The lower covers of a mobile robot need holding along their front and rear faces. Each holder stands on a flat steel floor plate, over an M5 thread 17 mm inward from the cover's inner face. The cover is 2.5 mm sheet and has a hole for a countersunk M3 × 8 screw, 30 mm above the plate and in line with that thread. Trolleys may knock the cover with 45 N. The air is damp with disinfectant, and covers come off for repairs. 400 are needed a year.

The holder has to turn a floor screw into a cover screw at right angles, which a bent angle does in one piece. It is laser-cut from 3 mm S235, bent, tapped and zinc plated against the damp.

Three millimetres give the M3 screw six turns, so no loose nut is needed behind a closed cover. A 45 N knock acts 28.5 mm above the middle of the foot and bends it with 1.3 N m. At the foot's hole, where 18.5 mm of the 24 mm width remains, that is 46 MPa, far below yield.

The upright's outer face lies flat against the cover and ends 10 mm above the screw. The foot runs 8 mm past its hole, whose 5.5 mm bore leaves a little play for setting the angle against the cover.

CAD program (CadQuery, mm):

```python
"""Cover angle."""

import cadquery as cq

CLEAR = {3: 3.4, 4: 4.5, 5: 5.5, 6: 6.6, 10: 10.5}
STEEL = 3
PLATE = 5
Z_UNDER = 67  # the floor plate's underside
Z_FLOOR = Z_UNDER + PLATE
ANGLE_SCREW_Z = 102
ANGLE_W = 24
ANGLE_HOLE = 17

rise = ANGLE_SCREW_Z - Z_FLOOR
height = rise + 10
depth = ANGLE_HOLE + 8

part = (
    cq.Workplane("YZ")
    .polyline([(0, height), (0, 0), (depth, 0), (depth, STEEL), (STEEL, STEEL), (STEEL, height)])
    .close()
    .extrude(ANGLE_W / 2, both=True)
    .edges(cq.selectors.NearestToPointSelector((0, 0, 0)))
    .fillet(2 * STEEL)
    .edges(cq.selectors.NearestToPointSelector((0, STEEL, STEEL)))
    .fillet(STEEL)
)
part = part.faces("<Z").workplane(origin=(0, ANGLE_HOLE, 0)).hole(CLEAR[5], STEEL)
part = part.faces("<Y").workplane(origin=(0, 0, rise)).hole(3, STEEL)

result = part
```
